Inside a boat's sliding sonar mast, a square 6061 tube of 94 mm inner width, this part passes the lift from a lead-screw nut to the tube. The nut is bronze, with a 22 mm body, and a 56 mm flange that lies above this part; four shoulder screws, 8 mm across and 10 mm long under the head, come up from below with 1.6 mm washers into threads on a 44 mm circle. Screw and tube will never be quite in line, so the nut must be free to shift 1.5 mm in any direction, but not to turn. The lift reaches 470 N. Slides run on the outside of the tube here, so its walls must stay flat. Wet with salt water; 20 a year.

If the nut were fixed, any misalignment would bend the screw and add friction, so every hole in this plate is 3 mm larger than what passes through it: 25 mm for the body and 11 mm for the four shoulders. The flange still covers the opening when fully shifted, and the shoulders stop the nut within 4 degrees of turn either way.

The plate is 8 mm thick. With the washer that makes 9.6 mm under a 10 mm shoulder, which leaves 0.4 mm for sliding. In a lift the flange rises off the plate by that much, and the tube hangs on the four screw heads and their washers, with 118 N on each. The flange bears only when the nut drives the tube down.

It is cut by laser from 6061-T6, the tube's own alloy, and the shoulder holes are drilled. At 93 mm square it slides down the tube with 1 mm to spare. The holes are set 0.5 mm off the plate's centre in both directions, so they come central in the tube when the plate lies against two walls. Short welds near the corners hold it, and pull the walls less than a full seam would.

Left bare, the aluminium would corrode where the wet bronze nut touches it. So once the plate is welded in, and before the nut goes in, its faces and holes are coated with waterproof grease, which keeps the salt water off the metal. The grease is one without graphite, which would itself set the aluminium corroding. Sliding and spray wear the coat away, so it is renewed at each service.

CAD program (build123d, mm):

```python
"""Nut plate. The origin is on the tube's axis, at the plate's underside. Lies against the tube's walls at +x and +y, and is stitch-welded near the corners, so that it pulls the walls less than a full seam would. Its faces and holes are greased before the bronze nut goes in."""

import math
from build123d import *

PLATE = 3
STRUT_W = 100
NUT_PLATE_T = 8
NUT_PLATE_W = 93
NUT_PCD = 44
NUT_D = 22
NUT_FLOAT = 1.5
FLOAT_SCREW = (8, 10)
UP = Vector(0, 0, 1)
CUT = Mode.SUBTRACT


def sin(degrees):
    return math.sin(math.radians(degrees))


def cos(degrees):
    return math.cos(math.radians(degrees))


def side(s):
    return Vector(0, s, 0)


def toward(point, way):
    """A place at the point whose z axis lies along way."""
    way = Vector(way)
    return Plane(point, x_dir=(1, 0, 0) if abs(way.X) < 1e-9 else side(1).cross(way), z_dir=way).location


def bolt_circle(d, z, start=45):
    return [(d / 2 * cos(a), d / 2 * sin(a), z) for a in range(start, 360, 90)]


def outline(points):
    """A face through (x, y) corners; a third number rounds that corner."""
    spots, edges, ends = [Vector(p[0], p[1]) for p in points], [], []
    for k, p in enumerate(spots):
        r = points[k][2] if len(points[k]) > 2 else 0
        back, on = (spots[k - 1] - p).normalized(), (spots[(k + 1) % len(spots)] - p).normalized()
        half = back.get_angle(on) / 2
        run = r * cos(half) / sin(half)
        ends.append((p + back * run, p + (back + on).normalized() * (r / sin(half) - r) if r else None, p + on * run))
    for (a, middle, b), (c, _, _) in zip(ends, ends[1:] + ends[:1]):
        edges += [Edge.make_three_point_arc(a, middle, b)] if middle is not None else []
        edges += [Edge.make_line(b, c)] if (c - b).length > 1e-6 else []
    face = Face(Wire(edges))
    return face if face.normal_at().Z > 0 else -face


def slab(l, w, r, z0, z1, mode=Mode.ADD, at=(0, 0), taper=0):
    extrude(Pos(*at, z0) * outline([(-l / 2, -w / 2, r), (l / 2, -w / 2, r), (l / 2, w / 2, r), (-l / 2, w / 2, r)]), z1 - z0, taper=taper, mode=mode)


def holes(d, points, way, depth, mode=CUT):
    """Holes that enter at the points, on a face that looks along way."""
    with Locations(*[toward(p, way) for p in points]):
        Cylinder(d / 2, depth, align=(Align.CENTER, Align.CENTER, Align.MAX), mode=mode)


off = (STRUT_W - 2 * PLATE - NUT_PLATE_W) / 2
with BuildPart() as plate:
    slab(NUT_PLATE_W, NUT_PLATE_W, 4, 0, NUT_PLATE_T, at=(off, off))
    holes(NUT_D + 2 * NUT_FLOAT, [(0, 0, NUT_PLATE_T)], UP, NUT_PLATE_T)
    holes(FLOAT_SCREW[0] + 2 * NUT_FLOAT, bolt_circle(NUT_PCD, NUT_PLATE_T), UP, NUT_PLATE_T)

result = plate.part
```
